- Carries interchangeable survey payloads of up to 15 kg under a drone.
- Datum: the plate's centre.
- Above: four posts, 14 mm across and tapped M5, ending in one plane at x ±55, y ±40.
- Below: the payload's flat flange, fixed by four M4 screws on a 75 mm square. Nothing may stand proud of the lower face.
- Worst load: 560 N downward, acting 37.5 mm off centre in x.
- Payloads are changed often, outdoors, in rain and dust.
- 60 a year.

With the load off centre, the two nearer posts take 560 × 92.5/110 = 471 N. The bending moment at the payload's screws is 471 N × 17.5 mm = 8.2 N m. A 5 mm plate 104 mm wide, less two insert threads 4.9 mm across, has 392 mm³ there and sees 21 MPa. That is little for 6061-T6. I keep the 5 mm for the M4 thread inserts and for the countersinks, which go about 3 mm deep.

The blank is laser-cut to 134 × 104 mm with 12 mm corners, which leaves 12 mm from each post's screw to the edges. The M5 screws are countersunk from below, so the flange sits on a flush face. The payload's screws go into thread inserts in the plate, so there are no loose nuts to lose in a field. Bare 6061 threads wear with every change, faster in dust, until a screw strips and the payload can fall. So the four holes are drilled to 4.2 mm, tapped for the inserts and given stainless M4 wire thread inserts, 4 mm long. These end half a turn inside the lower face, which stays flush.

A 48 mm hole in the middle saves 24 g and leaves at most 23 MPa beside it. Anodising protects the face; the inserts go in after it.

The part in CadQuery (millimetres):

```python
"""Payload plate, drawn in its place under the drone, z up: its centre is at (950, 0, 261.5), its lower face at z = 259."""

import cadquery as cq

POST_Z = 264
POST_Y = 40
PAYLOAD_X = 950
PAYLOAD_PLATE = (134, 104, 5)
HEADS = {"sunk": {5: (11.2, 0)}}


def make_payload_plate():
    centre = (PAYLOAD_X, 0, POST_Z - PAYLOAD_PLATE[2])
    return (
        cq.Workplane("XY", origin=centre)
        .box(*PAYLOAD_PLATE, centered=(True, True, False))
        .edges("|Z")
        .fillet(12)
        .faces(">Z")
        .workplane(origin=centre)
        .hole(48)
        .rarray(75, 75, 2, 2)  # drilled 4.2 for M4 wire thread inserts, which take the payload's screws
        .hole(4.2)
        .faces("<Z")
        .workplane(origin=centre)
        .rarray(2 * 55, 2 * POST_Y, 2, 2)
        .cskHole(5.5, HEADS["sunk"][5][0], 90)
    )


result = make_payload_plate()
```
